An 8 mm cable leaves a robot's telescopic arm through a milled window 26 x 44 mm with 9 mm corners and 57 mm deep, and rain must not follow it into the arm. The cable passes the window's centre and is threaded before it gets its plug. It doesn't move there, nothing else loads the closure, and 30 a year are needed for -20 to 60 °C.

A plug that holds itself in the window is enough, as nothing pushes on it. I cut it from 8 mm chloroprene sheet by water jet: a flat outline with one hole needs no mould, and the rubber stands weather. It must not be cut by laser, as burnt chloroprene gives off hydrogen chloride, which harms the lungs and corrodes the machine.

It is 26.8 x 44.8 with 9.4 corners, so it is squeezed by 0.4 mm all round when pressed in. The hole is 8 mm, the cable's own size, and the squeeze closes it on the jacket. It isn't slit, because the cable comes through bare and a slit would be one more way for water.

The model, in build123d:

```python
"""Neck bung."""

from build123d import *

THIN_LEAD = 8
NECK_WINDOW = (26, 44, 9)
NECK_BUNG = 8
ORIGIN = [(0, 0)]
ADD, CUT = Mode.ADD, Mode.SUBTRACT


def polygon(points, radius=0):
    face = Face(Wire.make_polygon(points))
    return face.fillet_2d(radius, face.vertices()) if radius else face


def oblong(width, height, radius=0, at=(0, 0)):
    return polygon([(at[0] + x * width / 2, at[1] + y * height / 2) for x, y in ((-1, -1), (1, -1), (1, 1), (-1, 1))], radius)


def slab(outline, z0, z1, mode=ADD, plane=Plane.XY):
    """Extrudes an outline, or a list of them, from z0 to z1 of the plane."""
    faces = [plane.offset(z0) * face for face in (outline if isinstance(outline, list) else [outline])]
    extrude(faces, z1 - z0, dir=plane.z_dir, mode=mode)


def rounds(points, d, z0, z1, mode=CUT, plane=Plane.XY):
    """Holes, or with ADD round bosses."""
    slab([Face(Wire.make_circle(d / 2, Plane((*p, 0)))) for p in points], z0, z1, mode, plane)


with BuildPart() as part:  # it shuts the arm's window round the cable
    slab(oblong(NECK_WINDOW[0] + 0.8, NECK_WINDOW[1] + 0.8, NECK_WINDOW[2] + 0.4), 0, NECK_BUNG)
    rounds(ORIGIN, THIN_LEAD, 0, NECK_BUNG)

result = part.part
```
